A roller wheel on a teaching robot has a plastic body that cannot hold threads or take the shaft's torque for long. This part does both. The datum is the shaft's axis and the body's inboard face.
- Shaft: 9.525 mm hexagon.
- The wheel body is 11 mm thick. Three 10-32 × 19.05 mm screws come through it from outboard, 120 degrees apart on a 25.4 mm circle.
- Inboard of the body 8.05 mm of shaft is free, up to a spacer 12.7 mm across.
- The wheel's rollers turn just outside a radius of 19 mm.
- Torque up to 1.2 N m; upward load on the wheel up to 223 N.
- Pupils take the wheel apart repeatedly.
- Indoor use, 4,000 pieces a year.

Threads that are used repeatedly call for metal. The part is flat, so it is laser-cut from 8 mm 6061-T6 plate, then drilled, tapped and broached. At 8 mm it fills the free length of shaft, and the screws, which reach 8.05 mm past the body, engage its full depth.

At 1.2 N m each of the three screws carries 1.2 / (3 × 0.0127) = 31 N, so threads and plate are lightly loaded.

Metal is needed only round the shaft and the screws. The outline is a 17 mm core with three lobes, 13 mm wide at their waists. The core leaves about 3 mm outside the hexagon's corners. The lobes end in a 4.2 mm radius, which leaves 1.8 mm round each thread and keeps the part within 16.9 mm of the axis, clear of the rollers. Each lobe has a second tapped hole, 30 degrees from the first.

The model, in OpenSCAD:

```openscad
// Omni hub. z points outboard from the hub's inboard face; the face at z = 8 lies on the wheel body's inboard face.

$fn = 96;

GRID = 12.7;
THREAD = 4.826;
HEX_BORE = 9.6;
BOLT_PCD = 2 * GRID; // the circle of the wheel's screws
HUB_T = 8;
HUB_CORE_D = 17;
HUB_LOBE_R = 4.2;
HUB_WAIST = 13;
HUB_FILLET = 1.5;
HUB_LOBES = [0, 120, 240];
HUB_LOBE_ARC = 30; // between the two screws of a lobe
HUB_HOLES = [for (lobe = HUB_LOBES, a = [0, HUB_LOBE_ARC]) lobe + a];
eps = 0.01;

function polar(radius, degrees) = radius * [cos(degrees), sin(degrees)];

module hexagon(across_flats) {
    circle(r = across_flats / 2 / cos(30), $fn = 6);
}

module sector(radius, angle, steps = 16) {
    polygon(concat([[0, 0]], [for (i = [0:steps]) polar(radius, angle * i / steps)]));
}

module hub_outline() {
    offset(r = -HUB_FILLET) offset(delta = HUB_FILLET) union() {
        circle(d = HUB_CORE_D);
        for (a = HUB_HOLES)
            translate(polar(BOLT_PCD / 2, a)) circle(r = HUB_LOBE_R);
        for (lobe = HUB_LOBES) rotate(lobe) {
            sector(BOLT_PCD / 2 + HUB_LOBE_R, HUB_LOBE_ARC);
            rotate(HUB_LOBE_ARC / 2)
                translate([0, -HUB_WAIST / 2]) square([BOLT_PCD / 2, HUB_WAIST]);
        }
    }
}

module hub() {
    difference() {
        linear_extrude(HUB_T) hub_outline();
        for (a = HUB_HOLES)
            translate([each polar(BOLT_PCD / 2, a), -eps])
                cylinder(d = THREAD, h = HUB_T + 2 * eps);
        translate([0, 0, -eps])
            linear_extrude(HUB_T + 2 * eps) hexagon(HEX_BORE);
    }
}

hub();
```
